A small ball joint links a nylon block to the hand shell of a wrist exoskeleton. The ball is gripped by two loose bronze half rings. This part keeps them closed and holds them in the block.

- Half rings: 6.56 mm across when closed, 3.4 mm long.
- Block: a seat, 8 mm across and 3.8 mm deep, over a 3.7 mm through hole. The rings bear on its floor, and nothing may stand out of its mouth.
- Stud: its neck is 2.3 mm across and leaves through the mouth. It tilts up to 33° from the axis, about a ball centre 2.2 mm above the floor.
- The stud's collar, 5.5 mm across, is in one with the ball. This part has to go on over it, after the rings are closed.
- Pull on the ball, out of the block: up to 55 N.
- Wiped with cleaners; 100 a year.

The part has to pass the collar and still stop the rings. A lip with a 5.8 mm opening does both: it clears the 5.5 mm collar, and overlaps the 6.56 mm rings by 0.38 mm all round. The neck could tilt about 40° before it met the lip, so the lip does not limit the joint.

The bore is 6.6 mm, which leaves the rings 0.04 mm to slide in. Outside, 8.08 mm gives a press fit in the 8 mm seat, with a chamfer to start it. Smooth, it would not surely hold the 55 N: in the block's boss, 11.5 mm across, the nylon grips with about 5 MPa over π × 8 × 3.1 = 78 mm², which at a friction of 0.2 is 78 N when new, and under 40 N once creep has taken half or more. So five barbs run round the outside at a pitch of 0.5 mm, each a slope from 7.88 up to 8.28 mm with a square back toward the seat's mouth. The sleeve is set hot, so that the nylon fills the grooves, and the barbs still hold when the grip has crept away. Their crests reach 0.14 mm into the nylon, so the 55 N bears on 5 × π × 8.14 × 0.14 = 17.9 mm² of it, with 3.1 MPa; it yields at about 45 MPa. The pull runs along the axis, and it does no harm if the sleeve turns, so rings are enough and no knurl has to be rolled. The length of 3.8 mm fills the seat: 3.4 mm for the rings and 0.4 mm for the lip.

That leaves a wall of only 0.74 mm, and 0.64 mm at the bottom of the grooves, so I take stainless steel. At 55 N the lip's root is sheared over π × 6.6 × 0.4 = 8.3 mm², or 7 MPa. Everything is turned from one end in one chucking, so bore and outside are concentric.

The part in FreeCAD (millimetres):

```python
"""Ball sleeve. z = 0 is the open end, which is pressed onto the block's floor. The lip at the other keeps the seats in."""

import FreeCAD as App
import Part
from FreeCAD import Vector

EDGE_BREAK = 0.2
SEAT_D = 6.56
SEAT_BACK, SEAT_FRONT = 2.2, 1.2  # from the ball's centre toward the block's floor, and toward the hand
LIP_D, LIP_T = 5.8, 0.4
SLEEVE_SEAT, SLEEVE_L = 8, SEAT_BACK + SEAT_FRONT + LIP_T
SLEEVE_D, SLEEVE_BORE = SLEEVE_SEAT + 0.08, SEAT_D + 0.04
BARBS, BARB_PITCH, BARB_H = 5, 0.5, 0.1  # they rise and fall so far about the outside. The sleeve is set hot, so that the nylon fills the grooves


def turned(profile):
    """A solid of revolution about z, from (radius, z) points."""
    points = [Vector(x, 0, z) for x, z in profile]
    face = Part.Face(Part.makePolygon(points + points[:1]))
    return face.revolve(Vector(0, 0, 0), Vector(0, 0, 1), 360)


outer, r, lip = SLEEVE_D / 2, SLEEVE_BORE / 2, LIP_D / 2

# each barb slopes up from the open end, and its square back holds against the pull
backs = [-0.5 - k * BARB_PITCH for k in range(BARBS + 1)]
barbs = [p for a, b in zip(backs, backs[1:]) for p in ((outer - BARB_H, a), (outer + BARB_H, b))] + [(outer, backs[-1])]

result = turned([(r + EDGE_BREAK, 0), (outer - 0.15, 0), (outer, -0.5), *barbs, (outer, -SLEEVE_L), (lip, -SLEEVE_L), (lip, LIP_T - SLEEVE_L), (r, LIP_T - SLEEVE_L), (r, -EDGE_BREAK)])
Part.show(result)
```
